A steel water pipe, 22.2 outside, runs along each shoulder of an underwater robot. Near its middle the pipe rests on a flat pad, 58 × 26 and 7.9 thick, that has two M6 threads 38 apart, one on each side of the pipe. Design the piece that clamps the pipe to the pad.

Screws are M6 × 25 with 10 mm socket heads, put in square to the pad. The pipe must neither rattle nor creep lengthwise, and a snagged hose may lift it with up to 1 kN. It should come off with one key when a pipe is changed, and nothing sharp may catch a hose. The place is wet and muddy. The yearly number is 120, two per robot.

To grip, the clamp must touch the pipe before it touches the pad. The feet therefore stand 0.4 mm clear of the pad while the arch already lies on the pipe, and the screws use up that gap as squeeze. The slot between the feet is 23 mm wide and the arch's radius 11.5, which leaves 0.4 mm on each side of the pipe: a slot of just the pipe's size, 22.2 mm, would jam on a coat of paint or the laser's tolerance before the arch is down.

The whole profile, arch and feet, is laser-cut from 15.88 mm S235 plate; afterwards the two 6.6 mm screw holes are drilled, through the edge, and the outer edges are rounded. Bent strip would need a forming tool and would spring open.

The crown is 8 mm thick. The thinnest place, 3.2 mm, lies where the arch meets each foot. A 1 kN lift puts 500 N there, 8 mm from the screw: 4 N m on 27.5 mm³, less 1 for the rounded edges, or about 150 MPa. Tightening bends the same place, and it yields as the gap closes: 6.2 N m brings it to the 235 MPa of S235, which is 0.8 kN at each screw, and by then arch and pipe have given only about 0.1 of the 0.4 mm. The saddle keeps that set, so a new pipe gets a new saddle; how firmly it grips once closed is to be tested. The feet's tops stand 18.5 mm above the pad, which leaves 6.5 mm of screw in the pad, or 6.9 once the gap is closed, and 1.5 mm lies between each screw head and the crown. The crown's corners are rounded by 8 mm and the feet's by 2, so that hoses slide over. Left square, the edges along both faces of the plate could catch a hose that is dragged along the pipe, so those of the crown and feet are rounded by 1 mm before painting. The slot and the feet's undersides, which no hose reaches, keep theirs square.

CAD program (CadQuery, mm):

```python
"""Pipe saddle. Its feet stand 0.4 clear of the pad, so that the screws squeeze the pipe."""

import cadquery as cq

T16 = 15.88
SIDES = (1, -1)  # left, right
PIPE_D = 22.225
CLAMP_BOLTS = 38
SADDLE_H = 18.5
SLOT_W = 23  # room for paint and the laser's tolerance beside the pipe

half, r = CLAMP_BOLTS / 2 + 8, SLOT_W / 2

saddle = (
    cq.Workplane("YZ")
    .polyline([
        (-half, 0.4), (half, 0.4), (half, SADDLE_H), (12.5, SADDLE_H),
        (12.5, PIPE_D + 8), (-12.5, PIPE_D + 8), (-12.5, SADDLE_H), (-half, SADDLE_H),
    ])
    .close()
    .extrude(T16 / 2, both=True)
)
saddle = saddle.edges("|X").edges(">Z").fillet(8)
saddle = saddle.edges("|X").edges("<Y or >Y").edges(">Z").fillet(2)

# hoses slide over the crown and feet; the slot and the undersides stay square
saddle = saddle.faces("<X or >X").edges("not <Z").fillet(1)

slot = (
    cq.Workplane("YZ")
    .moveTo(-r, 0)
    .lineTo(-r, PIPE_D - r)
    .threePointArc((0, PIPE_D), (r, PIPE_D - r))
    .lineTo(r, 0)
    .close()
    .extrude(T16, both=True)
)
bolts = (
    cq.Workplane("XY")
    .pushPoints([(0, s * CLAMP_BOLTS / 2) for s in SIDES])
    .circle(6.6 / 2)
    .extrude(SADDLE_H)
)

result = saddle.cut(slot).cut(bolts)
```
